We need the stand for a table-top robotic hand, five a year. The hand and forearm above it weigh about 0.42 kg, with their centre of mass up to 15 mm behind the stand's centre. Visitors may push a fingertip backward with 1.3 N, 326 mm above the table, and the hand must not tip.

The forearm's base rests on the middle of the top face. It has M3 threads facing down, at x = -15 and 12 mm and y = ±31.5 mm from the stand's centre. Nothing may stick out underneath, because the stand lies on a table. Black cloth tape, 50 mm wide and 0.3 mm thick, will be folded round all four edges.

Keep the stand within 230 x 230 mm and 300 g. It is used indoors and should look clean and white.

The push gives 1.3 × 0.326 = 0.42 N·m. A 200 mm square of 8 mm MDF weighs about 240 g, so the whole hand weighs some 6.5 N. With the centre of mass at worst 15 mm back, it resists 6.5 × 0.085 = 0.55 N·m. A steel plate of this size, even 1.5 mm thick, would weigh 0.47 kg and exceed the mass limit.

MDF is routed in one setting with the underside up, then painted white. The four screw holes are 3.4 mm, countersunk to 7 mm at 90° from below, so that flat heads lie under the surface. At 8 mm the board leaves enough of the 50 mm tape for a wide fold on both faces: 18 mm on top and 23 mm underneath.

The edges stay square for the tape. A 2 mm hole goes through near each corner, 79 mm from both centrelines.

The part in OpenSCAD (millimetres):

```openscad
// Board.

$fn = 96;

BOARD = 200;
BOARD_T = 8;
BOARD_HOLE = 2;  // small hole in each corner of the white field
BOARD_HOLE_AT = 79;
BASE_SCREWS = [for (x = [-15, 12], y = [-31.5, 31.5]) [x, y]];
CLEAR = 3.4;
SINK_D = 7;
eps = 0.01;

// Clearance hole with a 90 degree countersink in the underside.
module base_screw() {
    translate([0, 0, -eps]) {
        cylinder(h = BOARD_T + 2 * eps, d = CLEAR);
        cylinder(h = SINK_D / 2 + eps, r1 = SINK_D / 2 + eps, r2 = 0);
    }
}

module board() {
    difference() {
        translate([-BOARD / 2, -BOARD / 2, 0])
            cube([BOARD, BOARD, BOARD_T]);

        for (x = [-BOARD_HOLE_AT, BOARD_HOLE_AT], y = [-BOARD_HOLE_AT, BOARD_HOLE_AT])
            translate([x, y, -eps])
                cylinder(h = BOARD_T + 2 * eps, d = BOARD_HOLE);

        for (p = BASE_SCREWS)
            translate(p)
                base_screw();
    }
}

board();
```
